A hydraulic motor's pistons press on a hardened, tilted plate. This shoe sits between each piston and the plate, and slides round at up to 6.4 m/s.

Distances from the centre of the piston's socket, toward the plate:
- Socket: 12 mm sphere, with a 2 mm oil hole at its bottom. Its lip ends at 3.5 mm, with an opening of 9.7 mm. The shoe tilts by 15 degrees.
- Plate: at 15 mm.
- A retainer, 3 mm thick with a 16.5 mm hole, holds the shoe down from behind, with its front face at 12 mm. The shoe must float 1 mm each way in the hole.
- The next shoe's centre is 20.5 mm away.
- Thrust on the plate: 4.6 kN at 220 bar, with oil supplied through the socket.
- 5,400 a year.

At 4.6 kN and 6.4 m/s a plain sole would burn, so oil has to carry most of the thrust. A 2 mm hole leads it to a pocket in the sole, 13 mm across and 0.5 mm deep. With the land round it, out to 18.5 mm, the oil acts on about 193 mm². That lifts 4.2 kN, or 93%, and the bronze bears the rest at about 2.5 MPa. The shoe stays pressed on, so it doesn't leak freely.

The flange is 19.5 mm across, 1 mm less than the spacing, and 3 mm thick. Behind it a 14.5 mm collar floats in the retainer's hole.

The neck is 7 mm. Tilted by 15 degrees it still clears the socket's lip by 0.3 mm, and it carries 130 MPa. A 5 mm flat on the ball keeps the oil hole open at full tilt.

Phosphor bronze runs on hardened steel and turns easily from bar. The sole is ground flat.

CAD program (CadQuery, mm):

```python
"""Slipper. z = 0 is its ball's centre; the flat on the ball keeps the oil way open as it tilts."""

import cadquery as cq

LEAD_IN = 0.5
SLIP = 0.05
PISTON_BALL = 12
OIL_HOLE = 2
SLIPPER_HIGH, SLIPPER_D, SLIPPER_FLANGE_Z, SLIPPER_POCKET, SLIPPER_COLLAR, SLIPPER_COLLAR_Z, SLIPPER_NECK, SLIPPER_FLAT = 15, 19.5, 12, (13, 0.5), 14.5, 8, 7, 5


def on_sphere(radius, known):
    """The other coordinate of a point on a sphere's outline."""
    return (radius ** 2 - known ** 2) ** 0.5


SLIPPER_R, SLIPPER_FLOOR = (PISTON_BALL - SLIP) / 2, SLIPPER_HIGH - SLIPPER_POCKET[1]
SLIPPER_POLE = -on_sphere(SLIPPER_R, SLIPPER_FLAT / 2)

result = (
    cq.Workplane("XZ")
    .moveTo(OIL_HOLE / 2, SLIPPER_POLE)
    .lineTo(SLIPPER_FLAT / 2, SLIPPER_POLE)
    .threePointArc((SLIPPER_R, 0), (SLIPPER_NECK / 2, on_sphere(SLIPPER_R, SLIPPER_NECK / 2)))
    .lineTo(SLIPPER_NECK / 2, SLIPPER_COLLAR_Z)
    .lineTo(SLIPPER_COLLAR / 2 - LEAD_IN, SLIPPER_COLLAR_Z)
    .lineTo(SLIPPER_COLLAR / 2, SLIPPER_COLLAR_Z + LEAD_IN)
    .lineTo(SLIPPER_COLLAR / 2, SLIPPER_FLANGE_Z)
    .lineTo(SLIPPER_D / 2, SLIPPER_FLANGE_Z)
    .lineTo(SLIPPER_D / 2, SLIPPER_HIGH - LEAD_IN)
    .lineTo(SLIPPER_D / 2 - LEAD_IN, SLIPPER_HIGH)
    .lineTo(SLIPPER_POCKET[0] / 2, SLIPPER_HIGH)
    .lineTo(SLIPPER_POCKET[0] / 2, SLIPPER_FLOOR)
    .lineTo(OIL_HOLE / 2, SLIPPER_FLOOR)
    .close()
    .revolve(360, (0, 0, 0), (0, 1, 0))
)
```
